On a welding arm's elbow, three cables part at panel sockets so that the forearm can come off. This piece holds the sockets beside the clip that grips the harness. 200 a year.

Datum: the front boss's screw, on the boss face.
- Two bosses 24 mm across, tapped M5, the second 73 mm to the rear.
- The front screw also holds a P-clip on top of the piece. The clip's eye is 27 mm above the screw and 19 mm out from the clip's seat.
- Three sockets in a vertical row, their faces 109 mm to the rear of the datum, plugs pointing rearward. The middle one is in line with the clip's eye.
- Each socket: M16 x 1 stub 12 mm long, nut 8 thick and 27.7 over corners, plug up to 20 mm across.
- A hand pushes a plug in with up to 100 N. The arm moves all day in a dry welding shop.

Two screws in one plane and a row of sockets square to it make an L, so I fold it once from 2 mm DC01 sheet, laser-cut and zinc plated.

With 2 mm of sheet under the clip, its eye lies 21 mm out from the bosses, so the socket row goes at 21 as well. The holes are 16.3 mm at 30 mm pitch. Nuts 27.7 over their corners then keep 2.3 mm between them, and they stay clear of the bend. The upright flange is 90 wide, which leaves 15 mm from the outer hole centres to each end.

A 100 N push acts 20 mm from the middle of the sheet and bends it with 2,000 N mm. At the rear screw hole about 57 mm of width is left, so the stress is 2,000 / (57 × 2² / 6) = 53 MPa, well within mild sheet. Towards the front screw the foot narrows to a 24 mm strip, as wide as the boss.

The model, in CadQuery:

```python
"""Coupler bracket. x points up, y to the rear and z out from the boss face, which is z = 0; the front screw stands at x = 0, y = -135."""

import math
import cadquery as cq

CLEAR = {2.5: 2.9, 3: 3.4, 4: 4.5, 5: 5.5, 6: 6.6, 8: 9, 10: 11, 16: 18}


def corners(points):
    """For each corner (x, y) or (x, y, radius): where its arc starts, its middle, where it ends."""
    found = []
    for before, here, after in zip([points[-1], *points], points, [*points[1:], points[0]]):
        p, r = cq.Vector(*here[:2]), here[2] if len(here) > 2 else 0
        a, b = (cq.Vector(*before[:2]) - p).normalized(), (cq.Vector(*after[:2]) - p).normalized()
        half = a.getAngle(b) / 2
        found.append((p + a * (r / math.tan(half)), p + (a + b).normalized() * (r / math.sin(half) - r), p + b * (r / math.tan(half))) if r else (p, p, p))
    return found


def outline(points):
    """A closed wire within corners (x, y) or (x, y, radius)."""
    arcs = corners(points)
    sketch = cq.Workplane("XY").moveTo(arcs[0][0].x, arcs[0][0].y)
    for i, (start, middle, end) in enumerate(arcs):
        if i > 0:
            sketch = sketch.lineTo(start.x, start.y)
        if (end - start).Length > 1e-6:
            sketch = sketch.threePointArc((middle.x, middle.y), (end.x, end.y))
    return sketch.close()


CLIP_BORE, CLIP_REACH, CLIP_TAB = 34, 27, 2
COUPLER_THREAD = 16
COUPLER_PITCH = 30
ELBOW_BOSSES = ((-135, 160), (-62, 160))
COUPLER_BRACKET_THICK, COUPLER_FACE, COUPLER_ROW = 2, -26, CLIP_BORE / 2 + CLIP_TAB + 2
COUPLER_BRACKET_FRONT, COUPLER_BRACKET_TOP = -147, COUPLER_ROW + 16
COUPLER_BRACKET = [(-12, -146, 5), (12, -146, 5), (12, -84, 10), (72, -44, 10), (72, 0), (-18, 0), (-18, -60, 10)]

# Bent sheet, with an inside bend radius equal to its thickness
thick = COUPLER_BRACKET_THICK
bend = 2 * thick
sheet = (
    cq.Workplane("YZ", origin=(-30, 0, 0))
    .moveTo(COUPLER_BRACKET_FRONT, 0)
    .lineTo(COUPLER_FACE - bend, 0)
    .tangentArcPoint((COUPLER_FACE, bend), relative=False)
    .lineTo(COUPLER_FACE, COUPLER_BRACKET_TOP)
    .lineTo(COUPLER_FACE - thick, COUPLER_BRACKET_TOP)
    .lineTo(COUPLER_FACE - thick, bend)
    .tangentArcPoint((COUPLER_FACE - bend, thick), relative=False)
    .lineTo(COUPLER_BRACKET_FRONT, thick)
    .close()
    .extrude(110)
)

bracket_holes = (
    cq.Workplane("XY")
    .pushPoints([(0, y) for y, _ in ELBOW_BOSSES])
    .circle(CLEAR[5] / 2)
    .extrude(thick)
)
coupler_holes = (
    cq.Workplane("XZ", origin=(0, COUPLER_FACE, 0))
    .pushPoints([(CLIP_REACH + k * COUPLER_PITCH, COUPLER_ROW) for k in (1, 0, -1)])
    .circle((COUPLER_THREAD + 0.3) / 2)
    .extrude(thick)
)

bracket = (
    sheet
    .intersect(outline(COUPLER_BRACKET).extrude(COUPLER_BRACKET_TOP))
    .cut(bracket_holes)
    .cut(coupler_holes)
)

result = bracket
```
